Fixed half of a hand-operated fold in a drone's arm. Datum: the split face on the arm's axis; x outward, y toward the folding side.
- It is bonded into a 34 mm bore, 37 mm deep, with its mouth at x −34. M4 screws enter from both sides at x −58.
- The moving half has a 25 mm cable bore, which must continue here. It has a 12 mm thick tongue on a vertical 6 x 26 mm spring pin at x 0, y 18, reaching y 26.2. Above and below the tongue it is cut back to x 9.8, from y 8.2 outward, as room for ears. Opposite is a finger, 18 mm high, reaching x −18.
- It swings 100°, with a firm stop at both ends.
- An M55 x 2 union nut locks it. When shut, the nut's mouth is at x −33 and its thread runs from x −25 to −8.
- An O-ring, 52 x 2 mm, seals that mouth, against a 55.6 mm bore in the nut from x −28 to −25. A 4 x 11 mm ball plunger at x −31 engages its teeth.
- Thrust: 215 N upward, with 129 N m at the split.
- Grit and pesticide; 6,000 a year.

The thrust moment has to cross a joint that opens, so tongue and finger bear on metal and the nut only keeps them together. I take 7075-T6 for the ears and slot walls. The spigot isn't critical: 136 N m on its 33.8 x 25 mm section is 51 MPa.

Most of it is round, so it is turned: a 35 mm spigot with 0.1 mm of glue a side, a 6 mm flange, a groove for the O-ring, then 11 mm of thread. The nut is free after 5.5 turns and slides off over a 52.4 mm nose.

Ears and slots are milled. The ears are 26 mm high over all, to suit the pin, and reach 6 mm past the split. The tongue's slot is 12.2 mm wide. Its floor lies (26.2 − 18) x tan 50° = 9.8 mm behind the split, where the tongue's back lands at 100°. The finger's slot has only 0.05 mm of play, since it takes up the thrust. Both have a 0.6 mm lead-in.

The part in FreeCAD (millimetres):

```python
"""Fold root."""

from math import radians, tan
import FreeCAD as App
import Part
from FreeCAD import Vector

LEAD_IN = 0.6
BOND_LINE = 0.1
FOLD = 100
SOCKET_BORE = 34
ROOT_SCREW_X = 24
FOLD_BORE = 25
FOLD_THREAD = 55
FOLD_NOSE = 52.4
ROOT_SEAT, ROOT_FLANGE, ROOT_SPIGOT, THREAD_FROM = 34, 6, 35, 14
RING_SEAT = 52.4
RING_GROOVE = 3
DETENT_D = 4
FINGER = 18
FINGER_L = 18
FINGER_PLAY = 0.05
PIN_Y, PIN_D, TONGUE, EARS, EAR_REACH, FOLD_PLAY = 18, 6, 12, 26, 6, 0.2


def both_sides(half):
    return [*half, *((x, -y) for x, y in reversed(half))]


def outline(points):
    return Part.Face(Part.makePolygon([*points, points[0]]))


THREAD_R, NOSE_R = FOLD_THREAD / 2, FOLD_NOSE / 2
ROOT_R = SOCKET_BORE / 2 - BOND_LINE
ROOT_END, ROOT_SHOULDER, THREAD_LEAD = ROOT_SEAT + ROOT_SPIGOT, ROOT_SEAT - ROOT_FLANGE, THREAD_R - NOSE_R
DETENT_X = ROOT_FLANGE / 2 - ROOT_SEAT
PIN_RELIEF = 4
PIN_WAY = 10
FOLD_RELIEF = (NOSE_R - PIN_Y) * tan(radians(FOLD / 2))  # folded, the tongue's back meets the floor of its slot
ROOT_SLOTS = [(1, TONGUE + FOLD_PLAY, EAR_REACH, -FOLD_RELIEF), (-1, FINGER + FINGER_PLAY, 0, -FINGER_L - 0.5)]  # side, width, mouth, floor

# (radius, height) points, revolved about the X axis
profile = [(FOLD_BORE / 2, -ROOT_END), (ROOT_R - 1, -ROOT_END), (ROOT_R, 1 - ROOT_END), (ROOT_R, -ROOT_SEAT), (THREAD_R, -ROOT_SEAT), (THREAD_R, -ROOT_SHOULDER),
           (RING_SEAT / 2, -ROOT_SHOULDER), (RING_SEAT / 2, RING_GROOVE - ROOT_SHOULDER), (THREAD_R, RING_GROOVE - ROOT_SHOULDER), (THREAD_R, -THREAD_FROM),
           (NOSE_R, THREAD_LEAD - THREAD_FROM), (NOSE_R, EAR_REACH - 1), (NOSE_R - 1, EAR_REACH), (FOLD_BORE / 2, EAR_REACH)]
root = outline([Vector(h, r, 0) for r, h in profile]).revolve(Vector(0, 0, 0), Vector(1, 0, 0), 360)

# Ears
cuts = [Part.makeBox(EAR_REACH, THREAD_R + PIN_Y - EAR_REACH, FOLD_THREAD, Vector(0, -THREAD_R, -THREAD_R))]
for side in (1, -1):
    cuts.append(Part.makeBox(EAR_REACH, THREAD_R, THREAD_R - EARS / 2, Vector(0, 0, min(side * EARS / 2, side * THREAD_R))))
    relief = Part.makeBox(PIN_RELIEF, 20, 20, Vector(-PIN_RELIEF, PIN_WAY, side * (EARS / 2 + 10) - 10))
    corners = [e for e in relief.Edges if e.BoundBox.XLength > PIN_RELIEF / 2]
    cuts.append(relief.makeFillet(PIN_RELIEF, corners))  # lets the drill and the pin in

# Slots
for side, width, mouth, floor in ROOT_SLOTS:
    slot = both_sides([(floor, width / 2), (mouth - LEAD_IN, width / 2), (mouth, width / 2 + LEAD_IN)])
    cuts.append(outline([Vector(x, 0, z) for x, z in slot]).extrude(Vector(0, side * FOLD_THREAD, 0)))

# Holes for the root screws, the pin and the detent
cuts.append(Part.makeCylinder(4 / 2, 2 * ROOT_R + 2, Vector(-ROOT_SEAT - ROOT_SCREW_X, -ROOT_R - 1, 0), Vector(0, 1, 0)))
cuts.append(Part.makeCylinder(PIN_D / 2, EARS, Vector(0, PIN_Y, -EARS / 2)))
cuts.append(Part.makeCylinder(DETENT_D / 2, THREAD_R - FOLD_BORE / 2 + 2, Vector(DETENT_X, 0, FOLD_BORE / 2 - 1)))

for tool in cuts:
    root = root.cut(tool)

result = root.removeSplitter()
Part.show(result)
```
